This housing holds one large joint of a robot arm and carries the next link on a side branch. z runs along the joint, x along the branch; they cross at zero.

- Reducer: Ø110, seated at z = -33, twelve M4 screws on Ø102 reaching 8 mm in. The joint's seam is at z = -66, Ø115.
- Shaft seal Ø32 x 4 from z = -41; bearing Ø37 x 7 from z = -35.5.
- Motor stator: Ø85, z = -20 to 8, plus 7 mm end turns.
- End shield: seats at z = 20 on four M3 studs, 96 mm circle, at 45° to x.
- Branch: flange seats at x = 66, rim Ø109.9, slotted spigot Ø87 reaching 4.5 mm in, ten M4 screws on Ø98, an M3 locating screw on the cap's side; outside Ø115.
- Cap: meets a rim of Ø116, slanted 15°, highest over the branch, crossing the axis at z = 45.9.
- A 4 mm cable bundle passes from branch to cap and is tied near z = 34.
- Peak torque 207 N·m; IP54; 6,000 a year.

Six thousand a year, with ribs and pockets on three sides, calls for die casting in A380. Slides form the front, the rear and the branch, with 1° of draft; bores, seats and threads are milled afterwards.

The Ø110 reducer inside a Ø115 seam leaves a 2.5 mm wall, and 2.2 mm under the fine groove. Torque therefore goes into a 5 mm bulkhead. Twelve ribs behind it give the M4 threads their depth.

The stator sits in a sleeve with about 3.5 mm of wall, joined to the outer barrel by four full-height ribs, which take the M3 studs. The ring of space between sleeve and barrel keeps the casting thin and gives the cable a way up. A 34 x 18 mm window opens it to the branch, and two Ø4 holes take the tie.

The branch is cored down to the barrel, with a boss left for each screw.

CAD program (build123d, mm):

```python
"""Large housing."""

import math
from functools import cache
from build123d import *

PITCH = {2: 0.4, 3: 0.5, 4: 0.7, 6: 1}
DRILL_POINT = 140
DRAFT = 1
LEAD_IN = 0.5
BEARING_BOND = 0.01
SEAM = 5  # gap between two modules, through which a spanner reaches the coupling screws
LEDGE = 0.8  # the flange stands this far into the seam and carries the sealing band
STEP = 0.5  # the barrel stands this far over neck and branch
BLEND = 2  # between barrel and branch
LINE_WIDE = 0.8
LINE_DEEP = 0.3
RIM_LINE = 4
SLANT = 15  # of the cap's seam
SKIRT = 2.8  # the cap's bead overlaps the housing
SLOT_DEEP = 1.5
LOCATOR_BELOW, LOCATOR_LENGTH, LOCATOR_SINK = 3, 12, 4.5
TIE_HOLE, TIE_APART = 4, 9  # cable tie holes beside the window
SHIELD_PLATE = 3
SHIELD_LIP = 1.5
WAVE_SPRING = 1
RING_GAP, RING_THICK, WHEEL_THICK, WASHER_THICK = 0.8, 1, 1.5, 1
WHEEL_AT = RING_GAP + RING_THICK
DISCS_AT = WHEEL_AT + WHEEL_THICK + WASHER_THICK
DISC_CONE, SHIM = 0.25, 0.5  # the shim is chosen in steps of 0.1 to leave this cone, where the discs' force hardly changes with their height
HUB_PILOT = 1.5
POST = 15
CAP_POST = 10
POST_THREAD = 6
PLATE_THICK = 3
PLATE_TOP = POST + PLATE_THICK
BOARD_AT, BOARD_THICK = PLATE_TOP + POST, 1.6


class Size:
    """One size of joint module. z runs along the joint's axis toward the cap, x along the branch."""

    def __init__(self, **sizes):
        self.__dict__.update(sizes)
        self.barrel = self.neck + STEP
        self.seat = self.branch - self.recess  # the branch's coupling face
        self.flange = self.recess + LEDGE  # thickness of a keyhole flange
        self.face = self.rim - SEAM - self.recess  # the output's coupling face
        self.gear_front = self.face + self.flange_hub
        self.floor = self.bulkhead + self.bulkhead_thick
        self.front_bearing = self.nose + self.seal[1] + SHIELD_LIP
        self.rear_bearing = self.shield - SHIELD_LIP - WAVE_SPRING - self.bearing[2]
        self.brim_thread = self.brim_screw - self.brim - self.outer_wide + 1.2
        self.deck = self.shield - SHIELD_PLATE  # where the end shield seats
        self.hub_at = self.shield + DISCS_AT + DISC_CONE + self.discs * self.disc[2] + SHIM
        self.hub_stop = self.hub_at + HUB_PILOT  # the rotor hub stops on this shoulder
        self.cap_seat = self.shield + BOARD_AT + BOARD_THICK + CAP_POST


LARGE = Size(
    name="Large", neck=57.5, rim=-66, branch=69.5, crease=((0, -26.5), (30, -37), (58, -61.5)),
    cap_seam=43, cap_top=75, cap_edge=8, cap_wall=2.8, bead=60.5, bead_wide=7, cap_screws=4, post_circle=48, well=8,
    # coupling
    recess=3.5, pilot=55, screw=4, screws=10, screw_circle=49, screw_long=12, washer=0, thread=9, keyhole=8.6, twist=10, spigot=43.5,
    # inside of the housing
    room=55, bulkhead=-33, bulkhead_thick=5, nose=-41, nose_r=22.5, sleeve=46, rib_top=-20,
    pocket=53.5, pocket_floor=28, boss=8, window=(-10, 24, 18), tie_at=34,
    # size 25 reducer
    gear="SHG-25-120", gear_bore=55, ratio=121, gear_screws=12, brim_circle=51, brim_screw=30, brim=3, race=42.5, outer_wide=19, spline_wide=11, spline_circle=38.5,
    spline_screws=16, spline_screw=14, spline_grip=7.5, teeth=31.5, spline_pilot=(33, 2.5), cam=(-63, -53), cam_bore=23, flange_hub=7.5, o_ring=(90, 1.5), circlip=(22, 1.2),
    # motor, brake, encoders and drive
    stator=85, stator_bore=52, stack=(-20, 8), end_turns=7, rotor_seat=28, shaft_bore=19, bearing=(25, 37, 7), bearing_name="6805", inner_ring=28.8, seal=(32, 4), inner_seal=(21, 29, 4),
    shield=23, plate=52, hub_thread=24, friction=40, shim=35, reader=(17, 36, 270), code_ring=(49, 30), tube=(18, 15), hub_screw=170,
    wheel=(28, 18.5, 1.5), flank=38, spoke=5.5, spoke_root=8, pin=(31.5, 205), pin_stem=6, pin_head=11, bush=12, bush_collar=14, brake="Large brake",
    disc=(39.6, 25.5, 0.5, 1.3), discs=3, disc_force=110, lead_hole=(37.5, 8), board=52.5, grommet=(4, 9),
    sockets=dict(J1=(-31, 0), J2=(30, 0), J3=(0, 30), J4=(-14, -12), J5=(37, -11), J6=(-38, -11), J7=(-6, -37), J8=(6, -37)),
    leads=dict(J1=32, J2=38, J3=55, J4=34, J5=55, J6=46, J7=55, J8=50), arch=10, motor_leads=("AWG16 PTFE", 9.5, 2.1), shaft_net="+48V",
    rated=140, peak=207, speed=150, motor_torque=2.3,  # the brake slips at 2.1 N m on the rotor
    grams=dict(flexspline=115, outer=510, inner=405, spline=205, cam=205, stator=640, rotor=270, ring=16, reader=4, disc=2.8, inner_seal=2.5, shim=1.8))


def polar(r, angle):
    return r * math.cos(math.radians(angle)), r * math.sin(math.radians(angle))


def spaced(count):
    """Evenly spaced angles that straddle the x axis."""
    return [(k + 0.5) * 360 / count for k in range(count)]


def circle_of(r, count):
    return [polar(r, a) for a in spaced(count)]


def lean(length, angle=DRAFT):
    return length * math.tan(math.radians(angle))


def section(points):
    """A half section (radius, z), to revolve about z."""
    with BuildSketch(Plane.XZ) as half:
        with BuildLine():
            Polyline(*points, close=True)
        make_face()
    return half.sketch


def drilled_depth(d, deep):
    return deep + 1.5 * PITCH[d] + 0.1


def tapped_hole(d, deep):
    """The room of a blind thread, down from z = 0, with the tap drill's run-out and point."""
    core, end = (d - PITCH[d]) / 2, drilled_depth(d, deep)
    with BuildPart() as hole:
        revolve(section([(0, 0), (d / 2, 0), (d / 2, -deep), (core, -deep), (core, -end), (0, -end - lean(core, 90 - DRILL_POINT / 2))]), Axis.Z)
    return hole.part


def seam_plane(s, above=0):
    """The slanted plane of the cap's lower edge, or one parallel to it."""
    return Plane.XY.offset(s.cap_seam + above / math.cos(math.radians(SLANT))).rotated((0, -SLANT, 0))


def branch_plane(s):
    return Plane((s.seat, 0, 0), x_dir=(0, 0, 1), z_dir=(1, 0, 0))


def recess_outline(s):
    return [(s.pilot + LEAD_IN, s.recess), (s.pilot, s.recess - LEAD_IN), (s.pilot, 0)]


def locator_top(s):
    """Radius at which the locating screw's thread begins, under its spot face."""
    return min(s.spigot - SLOT_DEEP + LOCATOR_LENGTH, s.neck - LEAD_IN)


@cache
def socket_room(s, deeper=0):
    """What is machined out of a coupling's socket: pilot recess, ring of threads and the locating screw's hole."""
    radial = Plane((0, 0, -LOCATOR_BELOW), x_dir=(0, 1, 0), z_dir=(1, 0, 0))
    with BuildPart() as room:
        revolve(section([(0, s.recess), *recess_outline(s), (0, 0)]), Axis.Z)
        with Locations(*circle_of(s.screw_circle, s.screws)):
            add(tapped_hole(s.screw, s.thread + deeper))
        with BuildSketch(radial.offset(s.spigot - 1)):
            Circle(3 / 2)
        extrude(amount=s.neck - s.spigot + 1)
        with BuildSketch(radial.offset(locator_top(s))):
            Circle(LOCATOR_SINK / 2)
        extrude(amount=s.neck - locator_top(s) + 3)
    return room.part


def brim_screws(s):
    return [polar(s.brim_circle, k * 360 / s.gear_screws) for k in range(s.gear_screws)]


@cache
def housing_skin(s, stock=0):
    """The T's outside: a barrel with a swept step near its output end, a slanted rear edge and the blended branch."""
    sweep_line = [(-x, z) for x, z in s.crease[:0:-1]] + list(s.crease)
    with BuildPart() as waist:
        with BuildSketch(Plane.XZ):
            with BuildLine():
                step = Spline(*[(1.01 * x, z) for x, z in sweep_line])
                Polyline(step @ 1, ((step @ 1).X, 2 * s.rim), ((step @ 0).X, 2 * s.rim), step @ 0)
            make_face()
        extrude(amount=s.bead, both=True)
        Cylinder(s.neck, -5 * s.rim, rotation=(0, 0, 180), mode=Mode.SUBTRACT)
    with BuildPart() as skin:
        with Locations((0, 0, s.rim - stock)):
            Cylinder(s.barrel, s.cap_top - s.rim, rotation=(0, 0, 180), align=(Align.CENTER, Align.CENTER, Align.MIN))
        with BuildSketch(Plane((0, 0, 0), x_dir=(0, 0, -1), z_dir=(1, 0, 0))):
            Circle(s.neck)
        extrude(amount=s.branch + stock)
        fillet(skin.edges().filter_by(GeomType.BSPLINE), BLEND)
        add(waist.part, mode=Mode.SUBTRACT)
        split(bisect_by=seam_plane(s, SKIRT), keep=Keep.BOTTOM)
        if s is LARGE:
            line = s.rim + RIM_LINE
            revolve(section([(s.neck + LINE_DEEP, line - LINE_WIDE), (s.neck + LINE_DEEP, line + LINE_WIDE), (s.neck - LINE_DEEP, line)]).rotate(Axis.Z, 180), Axis.Z, mode=Mode.SUBTRACT)
    return skin.part


def room_radius(s, z):
    """The drafted inside of the barrel."""
    return s.room - lean(s.cap_seam + SKIRT - z)


@cache
def housing_rear_room(s, stock=0.5):
    """What the rear slide forms: the ring room round the stator sleeve, with its ribs, and the cored bores."""
    top, deck, stator, seat = s.cap_top, s.deck + stock, s.stator / 2 - stock, s.bearing[1] / 2 - stock
    coils = s.stator / 2 - 1.5
    with BuildPart() as room:
        revolve(section([
            (0, top), (room_radius(s, top), top), (room_radius(s, s.floor + 1), s.floor + 1), (room_radius(s, s.floor) - 1, s.floor),
            (s.sleeve + lean(deck - s.floor) + 1, s.floor), (s.sleeve + lean(deck - s.floor - 1), s.floor + 1), (s.sleeve, deck), (0, deck)]), Axis.Z)
        for count, first, screw, height in ((s.gear_screws, 0, s.screw, s.rib_top), (s.cap_screws, 180 / s.cap_screws, 3, deck)):
            high = height - s.floor + 1
            with BuildSketch(Plane.XY.offset(s.floor - 1)):
                with PolarLocations((s.sleeve + s.room) / 2, count, first):
                    Rectangle(s.room - s.sleeve + 4, 2 * screw + 2 * lean(high))
            extrude(amount=high, taper=DRAFT, mode=Mode.SUBTRACT)
        revolve(section([
            (0, deck), (stator, deck), (stator - lean(deck - s.stack[0]), s.stack[0] + stock), (coils, s.stack[0] + stock), (coils - 0.3, s.floor + 0.8), (coils - 1.1, s.floor),
            (seat, s.floor), (seat - 0.3, s.front_bearing + stock), (0, s.front_bearing + stock)]), Axis.Z)
    return room.part


@cache
def housing_branch_room(s, stock=0.5):
    """What the branch slide forms: a pocket down to the barrel, with a boss for each screw."""
    mouth = s.seat + stock
    with BuildPart() as room:
        with BuildSketch(branch_plane(s).offset(stock)) as plan:
            Circle(s.pocket)
            with PolarLocations(s.spigot + 1 + s.boss, s.screws, 180 / s.screws):
                SlotOverall(2 * s.boss, s.boss, mode=Mode.SUBTRACT)
            with Locations((s.spigot + 1 + s.boss, 0)):
                SlotOverall(2 * s.boss, s.boss, mode=Mode.SUBTRACT)
            fillet([v for v in plan.sketch_local.vertices() if abs(math.hypot(v.X, v.Y) - s.pocket) < 0.01], 1.5)
        extrude(amount=s.pocket_floor - mouth, taper=DRAFT)
        Cylinder(s.barrel + STEP, 2 * s.cap_top, rotation=(0, 0, 180), mode=Mode.SUBTRACT)
    return room.part


def lip_radius(s):
    """A bearing's shoulder touches the outer ring only."""
    return s.inner_ring / 2 + 0.6


def housing_front_outline(s):
    """Reducer bore, bulkhead, nose and seal seat."""
    seal, seal_end = s.seal[0] / 2, s.nose + s.seal[1]
    return [(s.gear_bore + LEAD_IN, s.rim), (s.gear_bore, s.rim + LEAD_IN), (s.gear_bore, s.bulkhead), (s.nose_r, s.bulkhead), (s.nose_r, s.nose),
            (seal + LEAD_IN, s.nose), (seal, s.nose + LEAD_IN), (seal, seal_end), (lip_radius(s), seal_end), (lip_radius(s), s.front_bearing)]


def window_outline(s):
    z0, z1, wide = s.window
    with BuildSketch(branch_plane(s)) as window:
        with Locations(((z0 + z1) / 2, 0)):
            SlotOverall(z1 - z0, wide)
        with Locations((s.tie_at, TIE_APART / 2), (s.tie_at, -TIE_APART / 2)):
            Circle(TIE_HOLE / 2)
    return window.sketch


def window_floor(s):
    return s.sleeve + 3.5


@cache
def make_housing(s):
    stator, seat = s.stator / 2, s.bearing[1] / 2 + BEARING_BOND
    with BuildPart() as housing:
        add(housing_skin(s))
        add(housing_rear_room(s), mode=Mode.SUBTRACT)
        add(housing_branch_room(s), mode=Mode.SUBTRACT)
        # reducer, seal, bearing and stator seats, and the deck for the end shield
        revolve(section([
            (0, s.rim), *housing_front_outline(s), (seat, s.front_bearing), (seat, s.stack[0]), (stator, s.stack[0]),
            (stator, s.deck - LEAD_IN), (stator + LEAD_IN, s.deck), (s.plate + 0.5, s.deck), (s.plate + 0.5, s.shield), (0, s.shield)]), Axis.Z, mode=Mode.SUBTRACT)
        with Locations(Plane.XY.offset(s.bulkhead).reverse()):
            with Locations(*brim_screws(s)):
                add(tapped_hole(s.screw, s.brim_thread), mode=Mode.SUBTRACT)
        with Locations(*[(x, y, s.deck) for x, y in circle_of(s.post_circle, s.cap_screws)]):
            add(tapped_hole(3, POST_THREAD), mode=Mode.SUBTRACT)
        with Locations(branch_plane(s)):
            add(socket_room(s), mode=Mode.SUBTRACT)
        extrude(window_outline(s), amount=window_floor(s) - s.seat, mode=Mode.SUBTRACT)
    return housing.part


result = make_housing(LARGE)
```
